Heights run up the pole's axis from the axis of a side terminal.
- Carries 1250 A (79 kA peak) from a sliding contact to the terminal, and holds a fixed gas piston.
- Terminal: flat copper face 45.5 mm from the axis, 34 mm across and flush with the housing's epoxy; an M12 screw enters 18 mm and pulls with 30 kN.
- Housing: bore 96 mm; two ledges at +16 reach in to 45.5 mm.
- Piston: M26 x 1.5 stem, 14 mm long, with a 30 mm pilot above its shoulder at +5; pushed down with about 1 kN.
- Sliding cylinder: 60 mm outside; its end comes down to +11.5.
- 24 fingers, 5 mm thick, stand from +53 to +93. Their feet press on a 66 mm diameter; they must stay evenly spaced.
- Field shield over them: M82 x 1.5, up to +53.
- Hot gas leaves the piston above +10. It must escape sideways, not onto an insulating rod below.
- 3,000 a year, in SF6.

This is a conductor first, so I use 6101-T6, an electrical aluminium, silvered. Nearly every surface is round: turned from bar, then milled and drilled.

The 95.8 mm rim centres in the housing and stops on its ledges. A flat with a pad, 31 mm across and 0.5 mm proud, meets the terminal, so the screw's force goes into the copper contact. The M12 thread is 21 mm deep.

Above, a neck of 66 mm outside and 61 mm inside lets the cylinder slide through. Its 499 mm² carries 2.5 A/mm². At its end, a comb with 24 slots of 5.3 mm spaces the fingers.

The floor round the piston is solid, which shields the rod. Gas collects in a 67 mm gallery round the cylinder's end and leaves through eight 10 mm side windows. Six 7 mm holes near the rim join the gas spaces above and below.

The part in CadQuery (millimetres):

```python
"""Lower carrier."""

import cadquery as cq

SEAT_X = 45.5
SEAT_HALF = 18
RELIEF = 3
CORE = {3: 2.5, 6: 5, 8: 6.8, 12: 10.2}  # tap drills

JACKET_D = 60
CARRIER_D, RING_Z, CARRIER_FRONT = 95.8, 53, 16
CARRIER_BORE, FLOOR_Z, GALLERY_D, GALLERY_TOP, WAIST_D, NECK_D = JACKET_D + 1, 9, 67, 28, 76, 66  # the gallery takes the exhaust round the cylinder's skirt
STEM_D = 30
STEM_THREAD = 26
STEM_Z = 5
BOLT_THREAD = 12
BOLT_DEPTH = 21
PAD_D = 31
PAD_H = 0.5
COMB_D, COMB_Z, COMB_TOP = 78.5, 22, 28  # springs push the fingers inward at mid-length, 20 above RING_Z; the neck reaches past that, so that they lie steady on it before the cylinder is in
SHIELD_THREAD = 82
SHIELD_GRIP = 11
SHIELD_D = 85
SHIELD_Z = RING_Z - SHIELD_GRIP
CARRIER_OUT = [
    (CARRIER_D, -SEAT_HALF),
    (CARRIER_D, CARRIER_FRONT),
    (WAIST_D, CARRIER_FRONT),
    (WAIST_D, SHIELD_Z - 2),
    (SHIELD_D, SHIELD_Z - 2),
    (SHIELD_D, SHIELD_Z),
    # threaded end with lead-in and relief
    (SHIELD_THREAD - 2.2, SHIELD_Z),
    (SHIELD_THREAD - 2.2, SHIELD_Z + RELIEF),
    (SHIELD_THREAD, SHIELD_Z + RELIEF),
    (SHIELD_THREAD, RING_Z - 1),
    (SHIELD_THREAD - 2, RING_Z),
    (NECK_D, RING_Z),
    (NECK_D, RING_Z + COMB_Z),
    (COMB_D, RING_Z + COMB_Z),
    (COMB_D, RING_Z + COMB_TOP),
]
CARRIER_IN = [
    (STEM_THREAD, -SEAT_HALF),
    (STEM_THREAD, STEM_Z),
    (STEM_D, STEM_Z),
    (STEM_D, FLOOR_Z),
    (GALLERY_D, FLOOR_Z),
    (GALLERY_D, GALLERY_TOP),
    (CARRIER_BORE, GALLERY_TOP),
    (CARRIER_BORE, RING_Z + COMB_TOP),
]
WINDOW_D, WINDOW_Z, WINDOWS = 10, 21.5, 8
FLOOR_HOLES = (42, 6, 7)  # radius, count, diameter; they pierce the rim outside the waist, and the floor inside it is shut, to keep the exhaust off the rod
FINGERS = 24
SLOT_W = 5.3
SLOT_R = 31.5
SLOT_CORNER = 1.6

INNERMOST = cq.selectors.RadiusNthSelector(0)
OUTERMOST = cq.selectors.RadiusNthSelector(-1)


def core_depth(thread, depth):
    return depth + thread / 4 + 0.2


# turned body
body = (
    cq.Workplane("XZ")
    .polyline([(d / 2, z) for d, z in CARRIER_OUT + CARRIER_IN[::-1]])
    .close()
    .revolve(360, (0, 0, 0), (0, 1, 0))
)
body = body.edges("%CIRCLE").edges(OUTERMOST).edges(">Z").fillet(0.5)
body = body.faces("<Z").edges(OUTERMOST).fillet(1)
body = body.faces(">Z").edges(INNERMOST).fillet(0.5)
body = body.faces(">Z").edges(OUTERMOST).fillet(1)

# flat for the terminal, with a raised pad
pad = cq.Plane(origin=(-SEAT_X, 0, 0), xDir=(0, -1, 0), normal=(-1, 0, 0))
body = body.cut(cq.Workplane(pad).rect(100, 100).extrude(10))
body = body.cut(cq.Workplane(pad).circle(PAD_D / 2 + 10).circle(PAD_D / 2).extrude(-PAD_H))

# tapped blind hole, with the drill's point
core = CORE[BOLT_THREAD]
core_end = core_depth(BOLT_THREAD, BOLT_DEPTH)
tapped = (
    cq.Workplane("XY", origin=(-SEAT_X, 0, 0))
    .polyline([
        (0, 0),
        (0, BOLT_THREAD / 2),
        (BOLT_DEPTH, BOLT_THREAD / 2),
        (BOLT_DEPTH, core / 2),
        (core_end, core / 2),
        (core_end + 0.3 * core, 0),
    ])
    .close()
    .revolve(360, (0, 0, 0), (1, 0, 0))
)
body = body.cut(tapped)

# floor holes
radius, count, d = FLOOR_HOLES
floor_holes = (
    cq.Workplane("XY", origin=(0, 0, -SEAT_HALF))
    .polarArray(radius, 30, 360, count)
    .circle(d / 2)
    .extrude(CARRIER_FRONT + SEAT_HALF)
)
body = body.cut(floor_holes)

# windows
window = (
    cq.Workplane("YZ", origin=(0, 0, WINDOW_Z))
    .circle(WINDOW_D / 2)
    .extrude((WAIST_D - CARRIER_BORE) / 2, both=True)
    .val()
)
windows = (
    cq.Workplane("XY")
    .polarArray(WAIST_D / 2, 0, 360, WINDOWS)
    .eachpoint(lambda loc: window.moved(loc))
)
body = body.cut(windows)

# slots in which the fingers stand
slot = (
    cq.Workplane("XY", origin=(0, 0, RING_Z + COMB_Z))
    .box(10, SLOT_W, COMB_TOP - COMB_Z, centered=(True, True, False))
    .edges("|Z")
    .fillet(SLOT_CORNER)
    .val()
)
slots = (
    cq.Workplane("XY")
    .polarArray(SLOT_R + 5, 0, 360, FINGERS)
    .eachpoint(lambda loc: slot.moved(loc))
)
body = body.cut(slots)

result = body
```
